- A 2 mm thread-forming screw comes up through the rear corner of a quadcopter's board stack and stands 5.6 mm above the top board. This part closes that screw and clamps the stack there.
- Datum: the board's top face, on the screw's axis.
- The nearest component on the board is 2.8 mm from the axis.
- The screw is driven from below while the other hand keeps this part from turning.
- Load: a 200 g nose-first stop of the battery below pulls the screw down with up to 17 N.
- Dry indoor use; 100 a year.

The part is a nut for a screw that forms its own thread, so plastic does. I print it upright and solid in PETG, then drill the 1.7 mm pilot to size, because a printed hole this small isn't accurate enough for the thread.

At 5.6 mm high it covers the screw to its tip. About 5 mm of thread carries the 17 N: over a 2 mm cylinder that is 17 / (π x 2 x 5) = 0.5 MPa of shear.

The outside is a hexagon, so fingers or a small spanner can hold it. At 4.2 mm across flats its corners reach 2.4 mm from the axis, inside the 2.8 mm available, and 1.1 mm of wall is left outside the thread. A 0.3 mm countersink at the bottom leads the screw in.

The part in CadQuery (millimetres):

```python
"""Stack cap. Takes the rear stack screw and clamps the stack there"""

import math

import cadquery as cq

LEAD_IN = 0.3
PILOT_D = 1.7
CAP_AF, CAP_H = 4.2, 5.6

cap = (
    cq.Workplane("XY")
    .polygon(6, CAP_AF / math.cos(math.pi / 6))
    .extrude(CAP_H)
    .faces("<Z")
    .workplane()
    .cskHole(PILOT_D, PILOT_D + 2 * LEAD_IN, 90)
)

result = cap
```
